- Closes the front of the box in which a gantry's lifting ram slides, and ties the box's two side cheeks together.
- Datum: the middle of the opening.
- Cheeks: 390 mm high, 20 mm thick, inner faces 190 mm apart. Their front edges have M6 threads, 17 mm deep, at x = ±105, y = 0, ±75 and ±172.
- The ram's flat face moves up and down 6.5 mm behind the cheeks' front edges.
- Load: in hard sideways braking the ram presses up to 2.8 kN on the upper or lower half of each cheek, 66 mm behind the front edge and 104 mm from the back plate.
- It comes off whenever the ram is taken out forward.
- 40 a year; carried on two moving axes.

Without a front the cheeks are 20 mm cantilevers from the back plate. Half of one, 195 mm high, bends about 0.1 mm under 2.8 kN at 104 mm. A plate across their free edges joins the two and makes a closed box.

So the cover is a structural plate, 230 x 390 x 10 mm, flush with the cheeks' outer faces. Its inner side is plain, as the ram passes only 6.5 mm away. Ten M6 screws hold it. Their recesses are 5 mm deep and leave 5 mm under the heads, which stand 1 mm proud.

Two windows of 140 x 48 mm take out 0.36 kg and leave full-width bands at top, middle and bottom between the cheeks.

Milling from 6061 plate in two set-ups gives flat seats and the recesses. The plate is anodised.

The model, in OpenSCAD:

```openscad
// Cover.

$fn = 96;

PLATE = 20;
THIN = 10;
CORNER = 5;  // of the windows

GUIDE_HEIGHT = 30;  // of a profile rail and its flanged ball block, ISO 12090-1
RAM_PAD = 4.5;
RAM_W = 120;
BOX_H = 390;
WINDOW_W = 140;
WINDOW_H = 48;
WINDOW_Y = 80;
COVER_SCREW_YS = [-172, -75, 0, 75, 172];
SHIM_T = 0.5;  // picked from 0.3 to 0.8, to set the blocks to the ram's width
CHEEK_IN = RAM_W / 2 + RAM_PAD + GUIDE_HEIGHT + SHIM_T;
CHEEK_MID = CHEEK_IN + PLATE / 2;
BOX_HALF = CHEEK_IN + PLATE;
CLEARANCE = 6.6;  // M6, ISO 273
CAP_HEAD = 10;  // M6, ISO 4762
SUNK = 5;
eps = 0.01;

module window() {
    offset(r = CORNER)
        square([WINDOW_W - 2 * CORNER, WINDOW_H - 2 * CORNER], center = true);
}

// The mouth lies at z = 0, and the hole goes down.
module counterbored(depth) {
    translate([0, 0, -depth - eps])
        cylinder(d = CLEARANCE, h = depth + 2 * eps);
    translate([0, 0, -SUNK])
        cylinder(d = CAP_HEAD + 1, h = SUNK + eps);
}

difference() {
    linear_extrude(THIN)
        difference() {
            square([2 * BOX_HALF, BOX_H], center = true);
            for (y = [-WINDOW_Y, WINDOW_Y])
                translate([0, y]) window();
        }
    for (x = [-CHEEK_MID, CHEEK_MID], y = COVER_SCREW_YS)
        translate([x, y, THIN]) counterbored(THIN);
}
```
